Between a robot's elbow and its wrist fork we need a hollow link, 300 a year. Cables run through it and twist. The axis is x, with the rear end at −223 and the front end at −495. Angles count from +y, upward.

**Rear:** a driven flange, 118 mm across and 12 mm thick, enters the link. Its hub, 66 mm across, reaches 28 mm further. The flange has six M6 threads on a 106 mm circle, the first at 30°, and a 5 mm dowel at radius 52, 0°. The elbow behind it blocks any screwing from the rear, and has a groove along x, at y −67.5, z 0, for a 4 mm blade that sets the zero.

**Front:** the fork has a spigot of 79.9 mm, 3 mm long, and five M6 screws at radius 47.5, at ±63°, ±117° and −90°, which reach 11 mm into the link. A 5 mm dowel sits at radius 48, 0°.

Bending reaches about 180 N m and torque 100 N m. Weight here loads the elbow drive, which has little to spare.

A light, hollow, waisted body at 300 a year suits a sand casting in A356 on a round core. Both ends are bored afterwards.

The bore is 74 mm, so the flange's hub has 4 mm of air all round. Outside, the tube narrows from about 125 mm at the rear to 88 mm at the waist, then widens to 114 mm for the fork's threads. The waist wall is 7 mm. Its section modulus is about 33,400 mm³, so 180 N m gives 5.4 MPa. Strength is no issue there, and the metal serves stiffness and sound casting.

The rear screws can't come along the axis, so six pockets, 26 mm wide, are milled into the flank. Each M6×20 is laid in from the side and clamps 9 mm of metal. The pocket floors lie at radius 45.5, which leaves 8.5 mm over the bore.

A slot for the rear dowel sets the angle and leaves centring to the 118 mm bore. A pad beside the rear end has a 4 mm groove for a zeroing blade.

CAD program (CadQuery, mm):

```python
"""Forearm tube."""

import math
import cadquery as cq

DRAFT = 1.2
LEAD_IN = 0.5


def polar(radius, angle):
    return radius * math.cos(math.radians(angle)), radius * math.sin(math.radians(angle))


def turned(profile):
    """A profile of (x, radius) revolved about the x axis."""
    return cq.Workplane("XY").polyline(profile).close().revolve(360, (0, 0, 0), (1, 0, 0))


def pad(x0, x1, width, r, height):
    """A drafted pad that stands out toward -y from inside the wall."""
    outline = cq.Sketch().rect(x1 - x0, width).vertices().fillet(r)
    return cq.Workplane("XZ", origin=((x0 + x1) / 2, -50, 0)).placeSketch(outline).extrude(height, taper=DRAFT)


POINT = 0.18  # height of a 140 degree drill point, in diameters
ZERO_GROOVE = 4
STOCK = 3

J4_ZERO_Y = -69
OUTPUT_FLANGE_D = 118
OUTPUT_FLANGE_THICK = 12
TUBE_SCREW_CIRCLE, TUBE_SCREW_CLEARANCE, TUBE_SCREW_GRIP = 106, 6.6, 9
TUBE_DOWEL, SMALL_DOWEL = polar(52, 0), (5, 10)
TUBE_BACK, TUBE_FRONT = -223, -495
TUBE_BACK_R, TUBE_FRONT_R, TUBE_BORE, FORK_SEAT = 62, 57, 74, 80
FORK_SEAT_DEPTH = 4
TUBE_FLANK = [(-244, 59), (-277, 52.5), (-335, 46), (-400, 44), (-452, 47.5), (-485, 56)]  # x, radius
TUBE_SEAT = TUBE_BACK - OUTPUT_FLANGE_THICK
SCALLOP_FLOOR = 45.5
SCALLOP_START, SCALLOP_END = -360, TUBE_SEAT - TUBE_SCREW_GRIP
FORK_SCREWS = [polar(47.5, angle) for angle in (63, 117, 243, 270, 297)]
FORK_THREAD_D, FORK_TAP_DRILL, FORK_THREAD, FORK_DRILLED = 6, 5, 12.5, 14.5
FORK_DOWEL = polar(48, 0)

# Outer skin, with machining stock on both ends
tube = (
    cq.Workplane("XY")
    .moveTo(*TUBE_FLANK[0])
    .spline(TUBE_FLANK[1:], includeCurrent=True)
    .lineTo(TUBE_FRONT - STOCK, TUBE_FRONT_R)
    .lineTo(TUBE_FRONT - STOCK, 0)
    .lineTo(TUBE_BACK + STOCK, 0)
    .lineTo(TUBE_BACK + STOCK, TUBE_BACK_R + 1)
    .lineTo(TUBE_SEAT - 3, TUBE_BACK_R)
    .close()
    .revolve(360, (0, 0, 0), (1, 0, 0))
)
tube = tube.union(pad(-240, TUBE_BACK + STOCK, 20, 3, -51 - J4_ZERO_Y))
tube = tube.union(pad(TUBE_FRONT - 2, TUBE_FRONT + 9, 8, 1.5, 10))

# End facings
tube = tube.cut(cq.Workplane("YZ", origin=(TUBE_BACK, 0, 0)).rect(150, 150).extrude(2 * STOCK))
tube = tube.cut(cq.Workplane("YZ", origin=(TUBE_FRONT, 0, 0)).rect(150, 150).extrude(-2 * STOCK))

# Bore with the fork seat in front and the output flange seat at the back
tube = tube.cut(turned([
    (TUBE_FRONT, 0),
    (TUBE_FRONT, FORK_SEAT / 2 + LEAD_IN),
    (TUBE_FRONT + LEAD_IN, FORK_SEAT / 2),
    (TUBE_FRONT + FORK_SEAT_DEPTH, FORK_SEAT / 2),
    (TUBE_FRONT + FORK_SEAT_DEPTH, TUBE_BORE / 2),
    (TUBE_SEAT, TUBE_BORE / 2),
    (TUBE_SEAT, OUTPUT_FLANGE_D / 2),
    (TUBE_BACK - LEAD_IN, OUTPUT_FLANGE_D / 2),
    (TUBE_BACK, OUTPUT_FLANGE_D / 2 + LEAD_IN),
    (TUBE_BACK, 0),
]))

# Output flange screws, and a radial slot for the clocking dowel
seat = cq.Workplane("YZ", origin=(TUBE_SEAT, 0, 0))
tube = tube.cut(
    seat.polarArray(TUBE_SCREW_CIRCLE / 2, 30, 360, 6)
    .circle(TUBE_SCREW_CLEARANCE / 2)
    .extrude(-TUBE_SCREW_GRIP)
)
slot_width = SMALL_DOWEL[0] + 0.04
tube = tube.cut(
    seat.pushPoints([TUBE_DOWEL])
    .slot2D(slot_width + 1.5, slot_width)
    .extrude(-(SMALL_DOWEL[1] / 2 + 1))
)

# Tapped holes and dowel hole for the fork
tapped = turned([
    (0, 0),
    (0, FORK_THREAD_D / 2),
    (FORK_THREAD, FORK_THREAD_D / 2),
    (FORK_THREAD, FORK_TAP_DRILL / 2),
    (FORK_DRILLED, FORK_TAP_DRILL / 2),
    (FORK_DRILLED + FORK_TAP_DRILL * POINT, 0),
])
for y, z in FORK_SCREWS:
    tube = tube.cut(tapped.translate((TUBE_FRONT, y, z)))

dowel_hole = turned([
    (0, 0),
    (0, SMALL_DOWEL[0] / 2 + LEAD_IN),
    (LEAD_IN, SMALL_DOWEL[0] / 2),
    (SMALL_DOWEL[1] / 2, SMALL_DOWEL[0] / 2),
    (SMALL_DOWEL[1] / 2, 0),
])
tube = tube.cut(dowel_hole.translate((TUBE_FRONT, *FORK_DOWEL)))

# Zero groove, which takes a gauge blade when the axis stands at zero
tube = tube.cut(
    cq.Workplane("XZ", origin=(TUBE_BACK, J4_ZERO_Y + 2.5, 0))
    .rect(46, ZERO_GROOVE)
    .extrude(5)
)

# Scallops that clear the output flange screws
scallop = (
    cq.Workplane("XZ", origin=((SCALLOP_START + SCALLOP_END) / 2, SCALLOP_FLOOR, 0))
    .rect(SCALLOP_END - SCALLOP_START, 26)
    .extrude(-20)
    .edges("|Y")
    .fillet(5.5)
)
for angle in range(30, 360, 60):
    tube = tube.cut(scallop.rotate((0, 0, 0), (1, 0, 0), angle))

result = tube
```
